- Upright of a portal in a car wash. Two of them carry a cross beam, from which tall brushes hang on arms.
- Datum: the post's axis at the floor, x toward the wall. A foot plate's top lies at 12 mm, a cap plate's underside at 2,938.
- Worst load: one brush arm puts 1,060 N·m on the post's head, along the lane. The brush hangs 2.5 m below its arm, and its lower end may move by 10 mm at most.
- M6 screws hold spray pipes at x = 35, heights 500 and 2,200, and stop buttons at x = 52, heights 1,200 and 1,280. Either may come on the face toward the entrance or the exit.
- The upright may not come nearer to the lane than 105 mm from its axis: the tail of a brush arm swings past there.
- Always wet, with shampoo.
- 720 a year, the same piece left and right.

The stop button's screws decide the width: 52 mm off the axis they need flat wall. A 100 × 100 × 4 box is flat only to 42 mm, a 150 × 150 × 4 box to 67. The larger box is also stiff. Its head tilts by 1.06 × 10⁶ × 2,926 / (210,000 × 8.08 × 10⁶) = 0.0018 rad, which moves the brush's end by 4.6 mm at most.

S235 box is sawn to 2,926 mm, the distance between foot and cap. After welding, the post is hot-dip galvanised inside and out, then powder-coated. The tube has no vents of its own, so foot and cap need openings for the zinc.

The inside can't be reached for nuts, so the M6 screws get 9 mm holes for rivet nuts. Each of the four places is drilled through both faces. One piece then serves left and right, with pipe or button on either side, and nuts are set only where they are needed. Zinc and powder narrow the holes by some 0.3 mm, so each one that gets a nut is first drilled out to 9 mm again, and the nut is set in wet zinc paint.

The part in CadQuery (millimetres):

```python
"""Post."""

import cadquery as cq

RIVET_NUT = 9
STOP_SCREWS = (-40, 40)
STOP_X = 52
STOP_Z = 1240
POST, POST_WALL, POST_H, PLATE = 150, 4, 2950, 12
TAB_Z = (500, 2200)
TAB_X = 35


def box_tube(w, h, wall, start, end):
    """Hollow section, EN 10219, along z; w is the side along x."""
    length = end - start
    plane = cq.Workplane("XY", origin=(0, 0, start))
    outer = plane.rect(w, h).extrude(length).edges("|Z").fillet(2 * wall)
    inner = plane.rect(w - 2 * wall, h - 2 * wall).extrude(length).edges("|Z").fillet(wall)
    return outer.cut(inner)


def post_screws():
    """(x, z) of the screws of a spray pipe, and of a stop button's."""
    return [(TAB_X, z) for z in TAB_Z], [(STOP_X, STOP_Z + z) for z in STOP_SCREWS]


tabs, stops = post_screws()
screw_holes = (
    cq.Workplane("XZ")
    .pushPoints(tabs + stops)
    .circle(RIVET_NUT / 2)
    .extrude(POST, both=True)
)

result = box_tube(POST, POST, POST_WALL, PLATE, POST_H - PLATE).cut(screw_holes)
```
